- Mounts the small motor that tilts a robot's wrist, on the right side of the forearm. Datum: elbow axis x = 0, centre line z = 0; the wrist is at x = 160.
- Motor: 28 mm square, 0.25 kg, shaft at x = 78, pilot Ø20, four M2.5 threads on a 32 mm circle. Its body goes into the arm through an opening 36 mm long and 33 mm high, centred on the shaft.
- The arm has M3 threads at x = 84, z = ±22.
- Belt adjustment: 2.5 mm toward the wrist, 1 mm away from it. The belt pulls with 19 N at most.
- A cover closes over the plate. Its inner wall runs from x = 62 at z = ±12 to x = 71.7 at z = ±27.
- Yearly need: 800.

With a 19 N belt and a quarter-kilogram motor, 2 mm of DC01 is enough, laser-cut and left flat. The plate bridges the arm's opening: it is 54 mm high over a 33 mm gap, so it bears on the arm above and below, where the two M3 screws hold it.

Their slots are 6.9 × 3.4 mm, which is the screw's clearance plus 3.5 mm of travel. They are set 0.75 mm off the threads toward the elbow, to split that travel into 2.5 mm of slack and 1 mm of tightening. The motor sits in a 20.3 mm hole with four 2.9 mm holes round it.

A rectangle would hit the cover, whose wall slants across the elbow-side corners. I cut those two corners at the same 33°. That leaves about 1 mm along the arm with the motor at its nominal place. The full 1 mm of tightening travel would use all of it, so the plate may then touch the cover; I accept that only as the last of the adjustment.

CAD program (FreeCAD, mm):

```python
"""Pitch motor plate.

The origin is the motor's shaft, at x = 78 on the arm. x runs toward the wrist, y is the arm's z,
and z points outward from the arm's face at z = 0.
"""

import math
import FreeCAD as App
import Part
from FreeCAD import Vector

CLEAR = {2.5: 2.9, 3: 3.4, 4: 4.5, 5: 5.5, 6: 6.6, 8: 9}
SHEET = 2
PITCH_SLOTS = [(6, -22), (6, 22)]
PILOT, PCD, MOTOR_SCREW = 20, 32, 2.5  # MOTOR15B
SLIDE_IN, TAKE_UP = 2.5, 1  # travel of a motor on its slots


def polar(r, angle):
    return r * math.cos(math.radians(angle)), r * math.sin(math.radians(angle))


def ring(pcd, count):
    """Points of a bolt circle; they straddle the x axis."""
    start = 180 / count
    return [polar(pcd / 2, start + 360 * k / count) for k in range(count)]


def disc(radius, thick, x=0, y=0):
    return Part.makeCylinder(radius, thick, Vector(x, y, 0))


def both_sides(points):
    """An outline from its upper half."""
    return [*points, *[(x, -y) for x, y in reversed(points) if y]]


def prism(points, thick, radius):
    corners = [Vector(x, y, 0) for x, y in points]
    solid = Part.Face(Part.makePolygon([*corners, corners[0]])).extrude(Vector(0, 0, thick))
    upright = [e for e in solid.Edges if e.BoundBox.ZLength > thick / 2]
    return solid.makeFillet(radius, upright)


def oval(length, width, thick, x, y):
    r = width / 2
    h = length / 2 - r
    a, b = Vector(x - h, y - r, 0), Vector(x + h, y - r, 0)
    c, d = Vector(x + h, y + r, 0), Vector(x - h, y + r, 0)
    outline = Part.Wire([
        Part.LineSegment(a, b).toShape(),
        Part.Arc(b, Vector(x + h + r, y, 0), c).toShape(),
        Part.LineSegment(c, d).toShape(),
        Part.Arc(d, Vector(x - h - r, y, 0), a).toShape(),
    ])
    return Part.Face(outline).extrude(Vector(0, 0, thick))


screw = 3
away = -1  # the sense of x in which the motor moves to tighten its belt
bolts = ring(PCD, 4)
slots = [(x + away * (SLIDE_IN - TAKE_UP) / 2, y) for x, y in PITCH_SLOTS]

plate = prism(both_sides([(-15, 12), (-5.3, 27), (16, 27)]), SHEET, 2)
openings = [disc(PILOT / 2 + 0.15, SHEET)]
openings += [disc(CLEAR[MOTOR_SCREW] / 2, SHEET, x, y) for x, y in bolts]
openings += [oval(CLEAR[screw] + SLIDE_IN + TAKE_UP, CLEAR[screw], SHEET, x, y) for x, y in slots]

result = plate.cut(openings)
Part.show(result)
```
